- Job: last soft contact between piston and end cap, after an air cushion has taken most of the energy.
- Yearly need: 3,000.
- Datum: centre of the cap's inner face, which is 16 mm across with a flat 7.2 mm from the centre and a 0.4 mm chamfer.
- A 6.06 mm tube stands in the centre. Its 8 mm collar lies from 1.2 to 2.2 mm above the face.
- A 2 mm air hole, 4.9 mm from the centre, must stay open even with the piston at rest on the bumper. Opposite it is a blind hole, 2 mm wide and 3 deep.
- The piston, 15 mm across, has an end face 13.4 mm across with an 8.5 mm mouth chamfered to 9.1. It must first touch the bumper 4 mm above the cap's face.
- Load: 162 N at rest, either cap, for any length of time.

The piston has to land softly without shutting the air hole. The piece is a ring of polyurethane, 90 Shore A, injection moulded with 2° draft on the rim, the bore and the notch. The peg and the centre hole are straight, but short and soft enough to leave the mould.

It is 13.6 mm across, which just fits inside the chamfered flat of the cap's face, and 4 mm high to set the stop. After the notch about 67 mm² touches the piston: 162 / 67 = 2.4 MPa. I estimate a squeeze of 0.3 mm at rest, which leaves the piston 3.7 mm above the face. That is 162 / 0.3 = 540 N/mm. Squeezed by 1 mm, a quarter of its height and as much as I would ask of it at every stroke, the ring then takes up 540 × 1² / 2 = 270 N·mm, about 0.3 J; 0.7 J would take 1.6 mm. But full thrust pushes on through the 1 mm and brings 162 × 1 = 162 N·mm, so the moving mass may bring only 270 − 162 = 108 N·mm, about 0.1 J. Squeeze and energy are both to be tested.

A 1.4 mm web reaches in under the tube's collar and is squeezed by 0.2 mm, so nothing else need hold it. A notch 3.4 mm wide runs from the air hole out through the rim. A 1.8 mm peg in the blind hole stops the ring from turning and covering the air hole.

CAD program (OpenSCAD, mm):

```openscad
/*
Bumper. Polyurethane, 90 Shore A: full thrust squeezes it about 0.3, and squeezed by 1 it takes up about 0.3 J, of which a blow under full thrust may bring about 0.1 J. A peg keeps its notch over the air hole.
*/

$fn = 96;
eps = 0.01;

LEAD_IN = 0.3;  // chamfer at the peg's tip
BYPASS_OFFSET = [-2.5, 0, 4.2];  // from the face's centre to the air hole, in the cap's axes; only its length is used here
BUMPER_D = 13.6;
BUMPER_T = 4;
BUMPER_WEB = 1.4;
BUMPER_BORE = 8.4;
BUMPER_DRAFT = 2;
BUMPER_HOLE = 5.8;
BUMPER_NOTCH_W = 3.4;
BUMPER_NOTCH_FROM = 3.8;
PEG_D = 1.8;
PEG_L = 2.5;
BORE_FILLET = 0.2;

lean = tan(BUMPER_DRAFT);

module ring() {
    rotate_extrude()
        offset(r = -BORE_FILLET) offset(delta = BORE_FILLET)
            polygon([
                [BUMPER_HOLE / 2, 0],
                [BUMPER_D / 2, 0],
                [BUMPER_D / 2 - lean * BUMPER_T, BUMPER_T],
                [BUMPER_BORE / 2 + lean * BUMPER_T, BUMPER_T],
                [BUMPER_BORE / 2 + lean * BUMPER_WEB, BUMPER_WEB],
                [BUMPER_HOLE / 2, BUMPER_WEB]
            ]);
}

// A slot that widens upwards by the draft
module notch() {
    r = BUMPER_NOTCH_W / 2;
    hull()
        for (x = [BUMPER_NOTCH_FROM + r, BUMPER_NOTCH_FROM + BUMPER_D - r])
            translate([x, 0, -eps])
                cylinder(h = BUMPER_T + 2 * eps, r1 = r - lean * eps, r2 = r + lean * (BUMPER_T + eps));
}

module peg() {
    rotate_extrude()
        polygon([
            [0, -PEG_L],
            [PEG_D / 2 - LEAD_IN, -PEG_L],
            [PEG_D / 2, -PEG_L + LEAD_IN],
            [PEG_D / 2, BUMPER_WEB / 2],  // rooted in the web
            [0, BUMPER_WEB / 2]
        ]);
}

union() {
    difference() {
        ring();
        notch();
    }
    translate([-norm(BYPASS_OFFSET), 0, 0]) peg();
}
```
